A pool robot draws dirty water in through its belly and up past the sealed hull into a filter. This part forms the belly and leads the water. Sizes in mm, from the centre and the pool floor.

- Chassis underside at 34, 394 x 254; hull underside at 37. The chassis is open over 78 x 222 in the middle.
- Fixing: six 4.2 x 16 screws into the hull, at (±140, ±60) and (±70, 0), through 3 of chassis.
- Hull waist: 72 free lengthwise, beyond y ±68; at x 0 a screw ear on the hull's rim, just under 140, reaches y ±72.2.
- Filter: rests at 152.5 on two inlets at (0, ±86) that fit over 62 x 26.
- Hull gasket: at 140 to 143, a rubber sheet with openings of 61.6 x 25.6 at (0, ±86) that must grip what passes up to the filter, and so close the suction side. The hull's lid above it leaves 64.2 x 28.2.
- Underneath, at 24: a soft curtain round 68 x 212, and two brushes, held by 2.9 x 13 screws at x ±46 and ±155, y ±34 and ±102.
- Flow: 17 m³/h, 5 kPa in all.
- Must drain when lifted out. Sun, chlorine; 1,500 a year.

I make belly and ducts in one moulding, so there is no joint to leak between them. ASA stands the sun and the chlorine.

The belly is a shallow pan of 396 x 246 mm with 3 mm walls, turned up at both ends. A groove of 68 x 212 mm crosses it. Its roof ends at 36, so it passes through the chassis and stays 1 mm under the hull.

Two ducts rise to the filter. Outside they are fixed at 62 x 26 mm at the top, so the wall decides the flow. At 2.5 mm they leave 57 x 21 mm, and the water runs at 2 m/s. That is 1.9 kPa of velocity head, a large share of the 5 kPa, so I go no thicker. 

The six fixing screws sit in deep recesses, so that their heads don't catch. Sixteen bosses take the brush and curtain screws, and eight slots drain the pan.

CAD program (build123d, mm):

```python
"""Base tray."""

import math
from functools import cache
from build123d import *

DRAFT = 1
FINE = 0.6  # least draft: bosses, ribs and deep walls
WALL = 3
FAR = 600  # longer than any piece
CHASSIS_Z = 34
BELLY_Z = 24
TRAY_X, TRAY_Y, TRAY_LIP_Z, TRAY_FLAT_X = 198, 123, 29, 180
INTAKE, INTAKE_Z = (68, 212), 33
DUCT, DUCT_Y, DUCT_Z, DUCT_WALL = (62, 26), 86, 152.5, 2.5
TRAY_SCREWS = [(-140, -60), (-140, 60), (-70, 0), (70, 0), (140, -60), (140, 60)]
BAR_X = 155
CURTAIN_BAR_X = 46
BAR_SCREWS = (-102, -34, 34, 102)


def tan(degrees):
    return math.tan(math.radians(degrees))


def level(z, down=False):
    return Plane((0, 0, z), x_dir=(1, 0, 0), z_dir=(0, 0, -1 if down else 1))


def drafted(outline, plane, height, draft):
    """The outline, full size on the plane, narrowing as it leaves it."""
    with BuildPart() as prism:
        extrude(outline, amount=height, taper=draft)
    return plane * prism.part


def plan(length, width, radius=0, at=(0, 0)):
    with BuildSketch() as outline:
        with Locations(at):
            RectangleRounded(length, width, radius) if radius else Rectangle(length, width)
    return outline.sketch


def block(length, width, z0, z1, draft=FINE, radius=0, at=(0, 0)):
    """Full size at z0, narrowing toward z1."""
    return Pos(*at) * drafted(plan(length, width, radius), level(z0, z1 < z0), abs(z1 - z0), draft)


def post(d, z0, z1, draft=FINE):
    """A boss or hole of diameter d at z0; it widens toward z1, or narrows if the draft is negative."""
    height = abs(z1 - z0)
    if not draft:
        return Solid.make_cylinder(d / 2, height, level(z0, z1 < z0))
    return Solid.make_cone(d / 2, d / 2 + height * tan(draft), height, level(z0, z1 < z0))


def across(points, width, y=0):
    """A side profile through (x, z), drawn out across the robot."""
    with BuildPart() as body:
        with BuildSketch(Plane.XZ.offset(-y)):
            Polygon(*points, align=None)
        extrude(amount=width / 2, both=True)
    return body.part


TURN = Rot(0, 0, 180)
ENDS = [Location(), TURN]
BARS = [end * Pos(x, 0) for x in (BAR_X, CURTAIN_BAR_X) for end in ENDS]


@cache
def tray_form(inset):
    half = [(TRAY_FLAT_X - inset / 10, BELLY_Z + inset), (TRAY_X - inset - 0.2, TRAY_LIP_Z + inset * 0.8), (TRAY_X - inset, CHASSIS_Z + inset)]
    with BuildPart() as body:
        add(across(half + [(-x, z) for x, z in half[::-1]], FAR))
        add(block(2 * (TRAY_X - inset) + 2, 2 * (TRAY_Y - inset), CHASSIS_Z + inset, BELLY_Z, DRAFT, 7 - inset), mode=Mode.INTERSECT)
    return body.part


@cache
def intake_form(grow):
    """The water's way: a groove across the underside and two ducts that rise from it."""
    widen = 2 * (DUCT_Z - INTAKE_Z) * tan(FINE) + 2 * grow * DUCT_WALL / WALL - 2 * DUCT_WALL
    with BuildPart() as way:
        add(block(INTAKE[0] + 2 * grow, INTAKE[1] + 2 * grow, BELLY_Z, INTAKE_Z + grow, 3, 6 + grow))
        with GridLocations(0, 2 * DUCT_Y, 1, 2):
            add(block(DUCT[0] + widen, DUCT[1] + widen, INTAKE_Z, DUCT_Z, radius=4 + grow))
        if grow == WALL:  # a lead-in for the gasket and the filter
            chamfer(way.edges().group_by(Axis.Z)[-1], 1)
    return way.part


@cache
def make_base_tray():
    with BuildPart() as tray:
        add(tray_form(0))
        add(tray_form(WALL), mode=Mode.SUBTRACT)
        add(intake_form(WALL))
        add(intake_form(0), mode=Mode.SUBTRACT)
        with Locations(*TRAY_SCREWS):
            add(post(15, CHASSIS_Z, BELLY_Z + 1, 2))
            add(post(9.6, CHASSIS_Z - WALL, BELLY_Z, 2), mode=Mode.SUBTRACT)
            add(post(4.5, CHASSIS_Z, BELLY_Z), mode=Mode.SUBTRACT)
        with Locations(*BARS), Locations(*[(0, y) for y in BAR_SCREWS]):
            add(post(6.4, CHASSIS_Z - 0.3, BELLY_Z + 1))
            add(post(2.4, BELLY_Z, CHASSIS_Z, -FINE), mode=Mode.SUBTRACT)
        with GridLocations(200, 60, 2, 4):  # drain slots
            add(block(5, 36, BELLY_Z, BELLY_Z + WALL, DRAFT, 2), mode=Mode.SUBTRACT)
    return tray.part


result = make_base_tray()
```
